This part closes the moving end of a ceramic vacuum interrupter, between tube and bellows, and holds the stem guide. Heights run outward from the sealing plane. There it seals to a soft copper flange, 0.5 mm thick and 61 mm across, on an alumina tube. A bead on the flange, 54.8 mm across and 1.5 mm high, locates it.

The bellows, 28 mm inside and 38 mm outside, seats at -0.5 mm; its 2 mm cuff has a 1 mm rounded mouth. After sealing, the guide enters from outside: a 25.6 mm sleeve, a 39 mm steel ring bearing at +0.5 mm at any angle, and a 32 mm flange reaching +3.5 mm. The ring passes on 20 Nm. Keep below +5.5 mm, where a nut comes as contacts wear.

Sealing is at 820 °C in vacuum; afterwards expect air outside and up to 90 °C. We need 20,000 a year, cheaply.

At brazing heat a 57.5 mm steel cap outgrows alumina by about 0.5 mm (57.5 x 800 K x 11 millionths). Only its 1 mm edge therefore stands on the flange, whose soft copper yields on cooling. That allows pressed 304L sheet, which costs less than nickel-iron-cobalt.

One neck serves two neighbours. Its 27.8 mm outside leaves 0.1 mm a side for brazing the bellows, and its 25.8 mm bore centres the guide's sleeve. The 1 mm root radius matches the bellows' mouth. The neck is drawn as a closed boss and its top trimmed off.

The floor is flat out to 39.6 mm, so the ring can be bonded at any angle. Around the ring, 20 Nm gives 8 MPa shear in the sheet (20,000 / (2 x pi x 19.5^2 x 1)). The floor lies 4 mm below the rim, which keeps the guide's flange 1 mm inside. Below the rim's 3 mm outer radius, 1.5 mm of straight wall takes the bead.

The model, in FreeCAD:

```python
"""Moving cap."""

import FreeCAD as App
import Part
from FreeCAD import Vector
from math import cos, radians, tan

SHEET_PLAY = 0.2
CAP_D, CAP_H, RIM_R, RECESS_D, RECESS_SLOPE = 57.5, 4.5, 3, 46, 20
CAP_T = 1
MOVING_RECESS = 4
NECK_ROOT_R = 1  # the moving cap's neck seats the bellows outside and the guide inside
BELLOWS_BORE = 28
CUFF_L = 2  # each end of the bore is brazed on a seat this long, which stops short of the working folds
NECK_D = BELLOWS_BORE - SHEET_PLAY


def cap_line(depth):
    return [(0, RIM_Z - depth), (RECESS_D / 2 - depth * tan(radians(RECESS_SLOPE)), RIM_Z - depth),
            (RECESS_D / 2, RIM_Z), ((CAP_D - CAP_T) / 2, RIM_Z), ((CAP_D - CAP_T) / 2, 0)]


RIM_Z, CAP_BEND_R, NECK_R = CAP_H - CAP_T / 2, RIM_R - CAP_T / 2, (NECK_D - CAP_T) / 2
MOVING_CAP_LINE = [(NECK_R, CAP_H - MOVING_RECESS - CAP_T - CUFF_L), (NECK_R, RIM_Z - MOVING_RECESS), *cap_line(MOVING_RECESS)[1:]]
MOVING_CAP_RADII = [NECK_ROOT_R + CAP_T / 2] + [CAP_BEND_R] * 3
line = [Vector(x, 0, z) for x, z in MOVING_CAP_LINE]
thickness = CAP_T
radius = MOVING_CAP_RADII

# middle of the sheet: points with their normals, three points to each bend
along = [(b - a).normalize() for a, b in zip(line, line[1:])]
normals = [d.cross(Vector(0, 1, 0)) for d in along]
middle = [(line[0], normals[0])]
for i, r in enumerate(radius):
    corner, d1, d2 = line[i + 1], along[i], along[i + 1]
    half = d1.getAngle(d2) / 2
    setback = r * tan(half)
    inward = (d2 - d1).normalize()
    middle += [(corner - d1 * setback, normals[i]),
               (corner + inward * (r / cos(half) - r), (normals[i] + normals[i + 1]).normalize()),
               (corner + d2 * setback, normals[i + 1])]
middle.append((line[-1], normals[-1]))


def sheet_side(offset):
    """Points and edges of one side of the sheet."""
    pts = [p + n * offset for p, n in middle]
    edges = [Part.LineSegment(pts[0], pts[1]).toShape()]
    for i in range(1, len(pts) - 1, 3):
        edges.append(Part.Arc(pts[i], pts[i + 1], pts[i + 2]).toShape())
        edges.append(Part.LineSegment(pts[i + 2], pts[i + 3]).toShape())
    return pts, edges


pts_a, side_a = sheet_side(thickness / 2)
pts_b, side_b = sheet_side(-thickness / 2)
start = Part.LineSegment(pts_a[0], pts_b[0]).toShape()
end = Part.LineSegment(pts_a[-1], pts_b[-1]).toShape()
profile = Part.Face(Part.Wire(side_a + [start] + side_b + [end]))

result = profile.revolve(Vector(0, 0, 0), Vector(0, 0, 1), 360)
Part.show(result)
```
